We need a front support for an equipment tray that is pushed blind into a 108 mm tube from behind. It must find its own way into the ring at the far end.

Take the tube's axis and the deck's front edge as datum. The ring has a 90 mm bore and begins 6 mm ahead.

The deck's underside is 3 mm below the axis, with 3.4 mm holes 5 mm back and 46 mm to each side. You carry two steel weights. One bears on you at the datum plane, with M4 threads 10 mm to each side, 35.5 mm down. The other bears through a removable 100 g plate, with M4 threads 25 mm to each side, 15.5 mm down. All three weigh 0.83 kg.

A camera hood, 34 mm wide inside, is held by side screws 14 mm ahead and 20 mm down. Its ribbon and other leads pass above the deck. The space is dry. Make two a year.

The part joins five neighbours and must steer itself into a bore, so I print it in one piece from sintered PA12.

Only the lower half of a 105 mm disc is kept, 4 mm thick, because the camera's ribbon needs the space above. Its front edge is chamfered by 1 mm.

A curved guide of 89.4 mm outside diameter stands 9 mm proud. It reaches 7 mm into the 90 mm ring with 0.3 mm a side, and a 2.5 mm lead-in catches the bore. It spans 210°, a little more than the half disc, so the ring also holds it sideways and against lifting.

Two ledges behind, 10 mm deep, take the deck on self-tapping screws. A tongue ahead, 33.6 mm wide, fills the hood with 0.2 mm a side and takes its screws. The weights hang on M4 screws through plain 4.5 mm holes, so no thread in nylon carries them.

The guide ends 13 mm ahead of the datum and the axis of the hood's screws lies at 14 mm, so a plain end overlaps the path of their 5.6 mm heads by 1.8 mm and blocks a straight driver. The guide's front end therefore has a notch on each side, 3 mm deep and 8 mm high, centred 20 mm below the axis. That clears 4 mm all round the screws' axis. Behind each notch 4 mm of the guide still stands in the ring, and it enters only after the lead-in has found the bore.

CAD program (CadQuery, mm):

```python
"""Front disc. The lower half of a disc, with the tongue that carries the camera hood and the guide that enters the ring.

z points ahead from the deck's front edge, and y up from the tube's axis; BALLAST_Z and TRIM_Z are heights, along y.
TUBE_FRONT, DECK_FRONT and HOOD_SCREW[0] are places along the tube, from an origin 33 mm ahead of the deck's front edge.
"""

import cadquery as cq

CLEAR = {2: 2.4, 2.5: 2.9, 3: 3.4, 4: 4.5}
PILOT = {2.2: 1.9, 2.9: 2.5}
TUBE_FRONT = -7
FLANGE_BORE = 90
PLUG_L = 20
CRADLE_PLAY = 0.2
DISC_D = 105
DISC_T = 4
DISC_EDGE = 1
GUIDE_D, GUIDE_T, GUIDE_L, GUIDE_LEAD_IN, GUIDE_ANGLE = FLANGE_BORE - 0.6, 3.5, 9, 2.5, 210
DECK_FRONT = TUBE_FRONT - PLUG_L - 2 - DISC_T
DECK_T = 3
DECK_SCREW_Y = 46
DECK_LEDGE = (10, 9, 10)
BALLAST_Z = -35.5
BALLAST_SCREW_Y = 10
TRIM_Z = -15.5
TRIM_SCREW_Y = 25
HOOD_W = 38
HOOD_WALL = 2
HOOD_SCREW, TONGUE = (-19, -20), (14, 10)
DRIVER_NOTCH = (3, 8)            # depth and height, in the guide's front end


def both(half):
    return (-half, half)


reach, half = HOOD_SCREW[0] - DECK_FRONT, HOOD_W / 2 - HOOD_WALL - CRADLE_PLAY
disc = (
    cq.Workplane("XZ")
    .polyline([(0, 0), (DISC_D / 2, 0), (DISC_D / 2, DISC_T - DISC_EDGE), (DISC_D / 2 - DISC_EDGE, DISC_T), (0, DISC_T)])
    .close()
    .revolve(180, (0, 0, 0), (0, -1, 0))
)

outer, inner, end = GUIDE_D / 2, GUIDE_D / 2 - GUIDE_T, DISC_T + GUIDE_L
guide = (
    cq.Workplane("XZ")
    .polyline([(inner, 0), (outer, 0), (outer, end - GUIDE_LEAD_IN), (outer - GUIDE_LEAD_IN, end), (inner, end)])
    .close()
    .revolve(GUIDE_ANGLE, (0, 0, 0), (0, 1, 0))
    .rotate((0, 0, 0), (0, 0, 1), -90 - GUIDE_ANGLE / 2)
)
disc = disc.union(guide)

# Ledges for the deck and holes for the ballast
length, width, height = DECK_LEDGE
ledges = (
    cq.Workplane("XY", origin=(0, -DECK_T - height / 2, 0))
    .pushPoints([(x, 0) for x in both(DECK_SCREW_Y)])
    .rect(width, height)
    .extrude(-length)
)
deck_holes = (
    cq.Workplane("XZ", origin=(0, -DECK_T, -length / 2))
    .pushPoints([(x, 0) for x in both(DECK_SCREW_Y)])
    .circle(PILOT[2.9] / 2)
    .extrude(height - 2)
)
disc_holes = (
    cq.Workplane("XY")
    .pushPoints([(x, BALLAST_Z) for x in both(BALLAST_SCREW_Y)] + [(x, TRIM_Z) for x in both(TRIM_SCREW_Y)])
    .circle(CLEAR[4] / 2)
    .extrude(DISC_T)
)
disc = disc.union(ledges).cut(deck_holes).cut(disc_holes)

tongue = (
    cq.Workplane("XY", origin=(0, HOOD_SCREW[1], DISC_T))
    .rect(2 * half, TONGUE[1])
    .extrude(TONGUE[0])
)
disc = disc.union(tongue)
for side in both(1):
    disc = disc.cut(
        cq.Workplane("YZ", origin=(side * half, HOOD_SCREW[1], reach))
        .circle(PILOT[2.9] / 2)
        .extrude(-side * 9)
    )

# The hood's screws and their driver pass through a notch in the guide.
notches = (
    cq.Workplane("XY", origin=(0, HOOD_SCREW[1], end))
    .pushPoints([(x, 0) for x in both((HOOD_W / 2 + outer) / 2)])
    .rect(outer - HOOD_W / 2, DRIVER_NOTCH[1])
    .extrude(-DRIVER_NOTCH[0])
)

result = disc.cut(notches)
```
